On a bed-top leg exerciser, the tip of an M6 pivot screw stands 3 mm proud of a flat aluminium leg plate, where it could catch bedding or skin. We need a cover for it, 2,000 a year. The plate's end is rounded to a 19 mm radius about the screw, and the cover should stay within that and survive daily wiping; it carries no load.

Nothing pulls on this cap, so it can be a small ABS moulding bonded to the plate. It is 36 mm across, which leaves a 1 mm margin inside the plate's rounded end and a wide rim for the bond.

It stands 5 mm high, 2 mm more than the screw's tip. A blind 6.2 mm hole, 3.3 mm deep from below, slips over the thread and centres the cap while the adhesive sets. The tip then ends 0.3 mm under a closed face, so cloth can't snag on it and there is no recess to wipe out.

Behind the face it is hollow, with a 1.7 mm roof, a rim about 2.6 mm thick and a 9 mm collar round the hole. That avoids a solid 5 mm lump, but the face may still sink a little: the collar's wall is 1.4 mm, about 80% of the roof where 60% is the usual limit, and the rim is thicker than the roof. A faint ring there would only be a blemish, and a fine texture on the mould's face will help to hide it. The outer edge is well rounded and the side drafted, which suits both the mould and a bare leg.

The part in OpenSCAD (millimetres):

```openscad
// Pivot cap.

$fn = 96;

PIVOT_CAP_D = 36;
SMALL_CAP_H = 5;
eps = 0.01;

// A hole that goes down from the origin.
module bore(d, depth) {
    translate([0, 0, -depth])
        cylinder(d = d, h = depth);
}

// A drafted boss that stands on the origin; d is its tip.
module post(d, height, draft = 1) {
    cylinder(r1 = d / 2, r2 = d / 2 + height * tan(draft), h = height);
}

module cap_body(d, height) {
    r = 0.6 * height;
    low = d / 2 + 0.1 * height;
    top = d / 2 - 0.1 * height;

    // The profile runs on below z = 0, so that only its top corner is rounded.
    rotate_extrude()
        intersection() {
            offset(r = r) offset(delta = -r)
                polygon([[-low, -height], [low, -height], [top, height], [-top, height]]);
            square([d, 2 * height]);
        }
}

d = PIVOT_CAP_D;
well_h = SMALL_CAP_H - 1.7;

difference() {
    cap_body(d, SMALL_CAP_H);
    translate([0, 0, -eps])
        cylinder(r1 = d / 2 - 2.6, r2 = d / 2 - 3.2, h = well_h + eps);
}

// The hollow boss reaches into the roof by eps.
difference() {
    post(9, well_h + eps);
    translate([0, 0, well_h + 2 * eps])
        bore(6.2, SMALL_CAP_H);
}
```
